Staff lift the spray head off our mist robot to fill its tank. The head is a cone above and a bent pipe below; design the piece that joins them and sits in the filling hole.

Everything shares one upright axis. The hole is a slot with round ends, 150 × 116 mm and 12.5 deep, in a flat deck. A key 2 mm thick reaches 6 mm into it at the front, from 0.5 mm below the deck's top downward, so that the head goes in one way round only. The cone is polypropylene with an oval foot of 242 × 156 mm and a 2.2 mm wall, which is 2.6 across at the foot and leans in by about 0.7 mm for each mm of height; moulding leaves a stub of up to 0.5 mm under one end of its long axis. The pipe, also polypropylene, is 60.9 mm outside and 56.5 inside at its top; its lower end must point to the rear. Both are joined for good. The head is wet with disinfectant and handled daily. We make 2,000 a year.

Cone and pipe are both polypropylene, which glue hardly holds, so this piece is PP too and all three are welded.

A 2 mm oval plate carries the cone, and a ridge 1.5 mm high centres it. The stub needs room, or the cone would rock. There is a pocket 0.6 mm deep at each end, so the cone can go on either way round.

Below, a ring of 214 × 136 mm stands on the deck and holds the plate 3.5 mm above it. Inside it, a collar of 148.6 × 114.6 mm reaches 8 mm into the filling hole, with 0.7 mm of play for easy lifting. The slot for the key is 9 mm wide at its mouth and narrows to 3, so it finds the key by itself.

The pipe's socket is 61 mm wide and 8 deep. The hole above it matches the pipe's bore and leaves no step in the mist's way. The socket is round and lets the pipe turn, so the welding jig must hold the pipe's lower end to the rear, opposite the slot for the key.

The part in CadQuery (millimetres):

```python
"""Cone base. The plate's underside lies on z = 0."""

import math
import cadquery as cq

DRAFT = 1
SLOPE = math.tan(math.radians(DRAFT))
GATE_POCKET_W, GATE_POCKET_DEPTH = 5, 0.6  # room for a gate's vestige
BARREL_TOP_Z = 660
FILL_W = 150
FILL_D = 116
KEY_T = 2
CONE_ROWS = ((0, 121, 78), (40, 91, 50), (68, 72.5, 32), (95, 58, 18))  # height, half width, half depth
CONE_GAP = 3.5
CONE_BASE_T = 2
CONE_SEAT = (107, 68)
CONE_GATE_L = 2  # the pocket ends under the cone's foot, so that the weld runs all round
SHELF_Z = 495
OUTLET_H = 91
ELBOW_D = 59
ELBOW_SUMP = 32
ELBOW_WALL = 2.2
CONE_BASE_Z = BARREL_TOP_Z + CONE_GAP
OUTLET_Z = SHELF_Z + OUTLET_H
SIDES = (1, -1)


def boss(d, root, tip):
    """A round boss or core pin along z, d across at its tip, with draft toward its root."""
    high = abs(tip - root)
    return cq.Workplane("XY", origin=(0, 0, root)).circle(d / 2 + high * SLOPE).extrude(tip - root, taper=DRAFT)


def oval(a, b, root, tip, grow=-1):
    """An oval pad, a and b at its root, with draft."""
    lean = grow * abs(tip - root) * SLOPE
    return (
        cq.Workplane("XY", origin=(0, 0, root))
        .ellipse(a, b)
        .workplane(offset=tip - root)
        .ellipse(a + lean, b + lean)
        .loft(ruled=True)
    )


_, a, b = CONE_ROWS[0]
elbow_top = ELBOW_D + 2 * (ELBOW_SUMP + CONE_BASE_Z - OUTLET_Z) * SLOPE / 2

base = oval(a - 0.5, b - 0.5, CONE_BASE_T, 0)
base = base.union(oval(a - 4.1, b - 4.1, CONE_BASE_T, CONE_BASE_T + 1.5))  # locates the cone
base = base.cut(oval(a - 5.6, b - 5.6, CONE_BASE_T, CONE_BASE_T + 1.5, 1))

# pockets under the cone's gate, whichever way round it stands
pockets = (
    cq.Workplane("XY", origin=(0, 0, CONE_BASE_T))
    .pushPoints([(s * a, 0) for s in SIDES])
    .rect(2 * CONE_GATE_L, GATE_POCKET_W)
    .extrude(-GATE_POCKET_DEPTH)
)
base = base.cut(pockets)

base = base.union(oval(*CONE_SEAT, 0, -CONE_GAP))
base = base.cut(oval(CONE_SEAT[0] - 1.6, CONE_SEAT[1] - 1.6, 0, -CONE_GAP, 1))

# collar in the filling hole
collar = cq.Workplane("XY").slot2D(FILL_W - 1.4, FILL_D - 1.4).extrude(-CONE_GAP - 8, taper=DRAFT)
opening = (
    cq.Workplane("XY", origin=(0, 0, -CONE_GAP - 8))
    .slot2D(FILL_W - 4.6, FILL_D - 4.6)
    .extrude(CONE_GAP + 8, taper=DRAFT)
)
base = base.union(collar).cut(opening)

# flared slot for the deck's key
foot = (KEY_T + 7) / 2
top = foot - 9 / math.tan(math.radians(72))
key_slot = (
    cq.Workplane("XZ", origin=(0, -FILL_D / 2, -CONE_GAP - 8))
    .polyline([(-foot, 0), (foot, 0), (top, 9), (-top, 9)])
    .close()
    .extrude(-4)
)
base = base.cut(key_slot)

base = base.union(boss(elbow_top + 3.4, 0, -8))  # socket for the elbow
base = base.cut(boss(elbow_top + 0.1, -8, 0))
base = base.cut(cq.Workplane("XY").circle(elbow_top / 2 - ELBOW_WALL).extrude(CONE_BASE_T))

result = base
```
